A toothed belt, 5 mm pitch (H5M) and 12 mm wide, drives the wrist bend of a robot arm. Its motor pulley has 24 teeth, with one flange on the outer side, and must turn 1.5 times as fast as the driven pulley asked for here. That one carries up to 5 N m and turns at up to 4000 rpm. Distances run outward from the face of a ball bearing whose inner ring is about 20 mm across. The shaft is 12 mm in diameter up to 17 mm, with a 4 mm key whose top is 7.5 mm from the axis and an M4 thread in its end. A fixed cap round the bearing ends at 3 mm, the belt runs from 6.5 to 18.5 mm, and a cover lies at 25.8 mm. The pulley must also clamp the inner ring. 400 a year.

The speed ratio asks for 36 teeth, so the rim is 56.2 mm across. The belt pulls 5 N m / 28.6 mm = 175 N, which 7075 teeth take at little weight.

A hub 20 mm in diameter and 4.5 mm long touches only the bearing's inner ring, and holds the pulley 1.5 mm off the fixed cap. One flange, 62 mm across, stands on the cap's side. The motor pulley has its flange on the other side, so together they keep the belt in line, and it can be slipped on.

An M4 screw and a 15 mm washer draw the pulley against the ring. Their seat is 17.5 mm out, 0.5 mm beyond the shaft's end, so the screw clamps the pulley and not the shaft. It lies in a recess 17 mm wide and 3 mm deep; without that the screw head would end 0.1 mm from the cover.

The blank is turned, then grooved, and the keyway is broached through to the recess. With the flange in one piece, the grooves couldn't be cut to their full length: they would end square against it, which leaves the cutter no run-out, and the belt begins only 0.5 mm from it. So the flange is a separate ring of the same 7075, 62 mm across, 1.5 mm thick and with a 50 mm bore. The grooves, 51.8 mm across their roots, run out over a 50 mm seat, and the ring is then pressed on there, with 0.05 mm of interference, and staked. It is turned as a piece of its own, so the model shows the pulley with the bare seat.

The model, in CadQuery:

```python
"""J5 pulley, without its flange ring. z runs outward along the shaft, and the bearing's face lies at z = 74."""

import math
import cadquery as cq


def polar(radius, angle):
    return radius * math.cos(math.radians(angle)), radius * math.sin(math.radians(angle))


BELT_PITCH = 5
BELT_WIDE = 12
PITCH_LINE = 0.57
LARGE_TEETH = 36
BELT_IN = 2
PULLEY_RIM = 1.5
PULLEY_WIDE = BELT_WIDE + 2 * BELT_IN
GROOVE_DEEP, GROOVE_ROOT, GROOVE_FLANK, GROOVE_TIP = 2.16, 1.56, 6, 0.48  # ISO 13050 H5M: depth, root radius, flank angle, tip radius


def pulley_diameter(teeth):
    return round(teeth * BELT_PITCH / math.pi - 2 * PITCH_LINE, 2)


J5_BELT_Y = 78.5
SHAFT_BEARING = (15, 32, 9)
J5_BEARINGS_AT = (32, 65)
J5_BEARING_TO = J5_BEARINGS_AT[1] + SHAFT_BEARING[2]
J5_BORE = 12
J5_KEY = (4, 4, 12)
J5_KEY_TOP = 7.5
J5_WASHER_AT = 91.5
J5_WASHER = (15, 1.2)
RING_BORE, RING_PRESS = 50, 0.05  # the flange is a separate ring, pressed onto its seat and staked after the grooves are cut
J5_HUB = 20
J5_EDGE = 0.3

KEYWAY_PLAY = 0.3


def turned_blank():
    """The stepped round blank about z, with its edges chamfered."""
    e = J5_EDGE
    hub, seat, rim = J5_HUB / 2, (RING_BORE + RING_PRESS) / 2, pulley_diameter(LARGE_TEETH) / 2
    bore, recess = J5_BORE / 2, (J5_WASHER[0] + 2) / 2
    start, shoulder, end = J5_BEARING_TO, J5_BELT_Y + PULLEY_RIM, J5_BELT_Y + PULLEY_WIDE
    outside = [
        (hub - e, start), (hub, start + e), (hub, J5_BELT_Y),
        (seat - e, J5_BELT_Y), (seat, J5_BELT_Y + e), (seat, shoulder),
        (rim - e, shoulder), (rim, shoulder + e), (rim, end - e), (rim - e, end),
    ]
    inside = [
        (bore + e, start), (bore, start + e), (bore, J5_WASHER_AT - e), (bore + e, J5_WASHER_AT),
        (recess, J5_WASHER_AT), (recess, end - e), (recess + e, end),
    ]
    return cq.Workplane("XZ").polyline(outside + inside[::-1]).close().revolve(360, (0, 0, 0), (0, 1, 0))


def groove_centres(teeth):
    """The centres of a belt groove's root arc and of its upper tip arc, and the normal of the flank between them; the groove opens toward +x."""
    rim, along, normal = pulley_diameter(teeth) / 2, cq.Vector(*polar(1, GROOVE_FLANK)), cq.Vector(*polar(1, 90 + GROOVE_FLANK))
    root = cq.Vector(rim - GROOVE_DEEP + GROOVE_ROOT, 0)
    foot = root + normal * (GROOVE_ROOT + GROOVE_TIP)
    return root, foot + along * (math.sqrt((rim - GROOVE_TIP) ** 2 - foot.dot(normal) ** 2) - foot.dot(along)), normal


def belt_grooves(teeth, start, end):
    root, tip, normal = groove_centres(teeth)
    outward = tip.normalized()
    low, high, crest, beyond = root + normal * GROOVE_ROOT, tip - normal * GROOVE_TIP, tip + outward * GROOVE_TIP, tip + outward * 2
    middle = tip + (outward - normal).normalized() * GROOVE_TIP
    groove = (
        cq.Workplane("XY", origin=(0, 0, start))
        .moveTo(low.x, low.y)
        .lineTo(high.x, high.y)
        .threePointArc((middle.x, middle.y), (crest.x, crest.y))
        .lineTo(beyond.x, beyond.y)
        .lineTo(beyond.x, -beyond.y)
        .lineTo(crest.x, -crest.y)
        .threePointArc((middle.x, -middle.y), (high.x, -high.y))
        .lineTo(low.x, -low.y)
        .threePointArc((root.x - GROOVE_ROOT, 0), (low.x, low.y))
        .close()
        .extrude(end - start)
        .val()
    )
    return cq.Workplane("XY").polarArray(0, 0, 360, teeth).eachpoint(lambda loc: groove.moved(loc))


keyway = cq.Workplane("XY", origin=(0, 0, J5_BEARING_TO)).box(
    J5_KEY_TOP + KEYWAY_PLAY, J5_KEY[0], J5_WASHER_AT - J5_BEARING_TO, centered=(False, True, False)
)

result = (
    turned_blank()
    .cut(keyway)
    .cut(belt_grooves(LARGE_TEETH, J5_BELT_Y, J5_BELT_Y + PULLEY_WIDE))  # they run out over the ring's seat
)
```
